- Covers data cables where they leave a drone's computer box and go down through the deck.
- Datum: deck surface; x points to the box, whose wall stands at x = 0.
- The wall's cable opening is 18 wide, centred on y = 0, and reaches 28 high. The box moves slightly on rubber, so the hood must not touch it.
- The cables go down through a rubber grommet, 16 across, at x = -20.
- The deck is 2 thick, with 3.4 holes at x = -6.5 and -34, y = 0. Screws come from below, before the deck goes onto the drone's body.
- No load but handling. Dry weather. 60 a year.

The cables leave the wall up to 28 mm high and end at deck level, so the hood slopes with them: 46 mm high beside the box and 16 mm at its far end. It is 28 mm wide with 2 mm walls, and open below and toward the box. It stops 1 mm short of the wall, which leaves the box free to move.

Two bars, 9 mm high, cross the inside over the deck's holes. Each has a 2.3 mm hole for a 2.9 x 9.5 mm tapping screw from below, which reaches 7.5 mm into the bar. Its point takes up some 2.5 mm of that; the other 5 mm of full thread are enough for a hood that bears only handling, so no nut or insert is needed. The bars stand either side of the grommet with at least 1 mm to spare.

Sintered PA12 makes hood and bars in one piece. A folded sheet hood would need separate tabs and nuts.

CAD program (CadQuery, mm):

```python
"""Cable hood. z = 0 is the deck's surface; the box's wall stands at x = -90, and the brief's y = 0 lies at y = -54."""

import cadquery as cq

BOX_WALL = 2
HOOD_X, HOOD_Y, HOOD_HIGH, HOOD_LOW, HOOD_SCREWS = (-130, -91), (-68, -40), 46, 16, [(-124, -54), (-96.5, -54)]

(x0, x1), (y0, y1), t = HOOD_X, HOOD_Y, BOX_WALL

hood = (
    cq.Workplane("XZ", origin=(0, y0, 0))
    .polyline([(x0, 0), (x1, 0), (x1, HOOD_HIGH), (x0, HOOD_LOW)])
    .close()
    .extrude(y0 - y1)
    .edges("|Y").edges("<X").edges(">Z")
    .fillet(4)
)
cavity = (
    cq.Workplane("XZ", origin=(0, y0 + t, 0))
    .polyline([(x0 + t, 0), (x1, 0), (x1, HOOD_HIGH - 2.5), (x0 + t, HOOD_LOW - 1)])
    .close()
    .extrude(y0 - y1 + 2 * t)
)
# screw bars
bars = cq.Workplane("XY").pushPoints(HOOD_SCREWS).rect(9, y1 - y0 - 2).extrude(9)
holes = cq.Workplane("XY").pushPoints(HOOD_SCREWS).circle(2.3 / 2).extrude(9)

result = hood.cut(cavity).union(bars).cut(holes)
```
